The 1 mm aluminium floor of a drone's body needs help where the landing legs hang from it. From the middle, in mm, the floor is flat to 123.5 radius and then curves up. Eight M4 leg studs stand at (±53.8, ±53.9) and (±77.4, ±58.5); in a hard landing, each of the four legs brings in about 74 N m. The studs run down through leg blocks 18 mm high and a 3 mm belly plate under them, both with 4.2 mm holes, so floor and belly plate take this moment together. Six upright brackets, 1.5 thick, need locating at radii 110 to 119, every 60 degrees from +x. M3 posts stand at (0, 0), (±16, -19), (0, -86), (-32, 12), (-70, 12), (-32, 76) and (-70, 76). Foam pads of 34 by 24 lie at (0, 39), (49, 35) and (34, 97), and 20 mm vents at (±66, -24) stay open. We build 120 aircraft a year, and weight counts.

The floor needs thickness over a wide area, so this is a flat plate bonded to it: 1.5 mm 5052-H32, laser cut and anodised ready for bonding. Skin and plate together are 2.5 mm thick, and 2.5³ makes them about 16 times as stiff in bending as the skin alone. They don't take the legs' moment in bending alone: it pushes along the floor and pulls along the belly plate, whose middles lie 20.75 mm apart, with 74 / 0.02075, or about 3,600 N, for each leg.

Two wings carry the legs' load out to 123 mm, the edge of the flat; further out the plate would no longer lie down. The studs are clinched in, so their holes are drilled to 4 mm after cutting and placed closely.

Six slots, 1.8 mm wide, locate the brackets. Three tongues reach under the outlying posts and the furthest pad. Five windows take out weight where nothing is fastened, and two of them clear the vents.

CAD program (build123d, mm):

```python
"""Floor stiffener. It ties the legs' studs together, its two wings carry their load out to where the floor curves up, and its six arms place the ledge brackets."""

import math
from build123d import *

ARMS = (0, 60, 120, 180, 240, 300)  # bearing of each arm, in degrees from +x
CORNERS = ((1, 1), (1, -1), (-1, 1), (-1, -1))
CLEAR = {2.5: 2.9, 3: 3.4, 4: 4.5}  # clearance holes
THIN = 1.5
BREATHERS = [(66 * i, -24) for i in (1, -1)]
TOE_R = (110, 119)
TAB_PLAY = 0.3
STIFFENER, STIFFENER_ARM = (174, 140), (123, 14)
HUB_AT = (0, -50)
HUB_HOLES = ((-16, 31), (16, 31), (0, -36))
REG_AT, REG_SIZE, REG_HOLES = (-51, 44), (46, 72), [(19 * i, 32 * j) for i, j in CORNERS]
PAD = (34, 24)
RECEIVER_AT = (34, 97)
LEG_ROOT = (44, 52)
LEG_SPLAY = 11
LEG_BOLTS = (10, 34)


def polar(r, angle):
    return r * math.cos(math.radians(angle)), r * math.sin(math.radians(angle))


LEG_BOLT_PLACES = [(i * (LEG_ROOT[0] + polar(s, LEG_SPLAY)[0]), j * (LEG_ROOT[1] + polar(s, LEG_SPLAY)[1])) for i, j in CORNERS for s in LEG_BOLTS]
BOARD_POSTS = [(at[0] + x, at[1] + y) for at, holes in ((HUB_AT, HUB_HOLES), (REG_AT, REG_HOLES)) for x, y in holes]
FLOOR_SCREWS = [*BOARD_POSTS, (0, 0)]


def drilled(places, d):
    """Round holes, to be taken out of a sketch."""
    with BuildSketch() as s:
        with Locations(*places):
            Circle(d / 2)
    return s.sketch


reach, width = STIFFENER_ARM
with BuildPart() as p:
    with BuildSketch() as s:
        Rectangle(*STIFFENER)
        with PolarLocations(reach, len(ARMS)):
            Rectangle(2 * reach, width)
        for i in (1, -1):  # each wing fills the room between three arms
            Polygon((0, 0), *[polar(3 * i * reach, j * ARMS[1]) for j in (-1, 1)], align=None)
        Circle(reach, mode=Mode.INTERSECT)
        for (x, y), size in (((0, -STIFFENER[1] / 2), (14, 46)), ((RECEIVER_AT[0], STIFFENER[1] / 2), (PAD[0], 78)), ((REG_AT[0], STIFFENER[1] / 2), (REG_SIZE[0] + 6, 26))):
            with Locations((x, y)):  # tongues under the hub, the control receiver and the regulator board
                Rectangle(*size)
        for (x, y), size in (*[((x * 0.8, y), (56, 32)) for x, y in BREATHERS], ((REG_AT[0], 30), (56, 22)), ((0, 16), (40, 16)), ((52, 14), (50, 12))):
            with Locations((x, y)):
                RectangleRounded(*size, 5, mode=Mode.SUBTRACT)
        with PolarLocations(sum(TOE_R) / 2, len(ARMS)):
            SlotCenterToCenter(TOE_R[1] - TOE_R[0], THIN + TAB_PLAY, mode=Mode.SUBTRACT)
        add(drilled(LEG_BOLT_PLACES, 4), mode=Mode.SUBTRACT)
        add(drilled(FLOOR_SCREWS, CLEAR[3]), mode=Mode.SUBTRACT)
    extrude(amount=THIN)

result = p.part
```
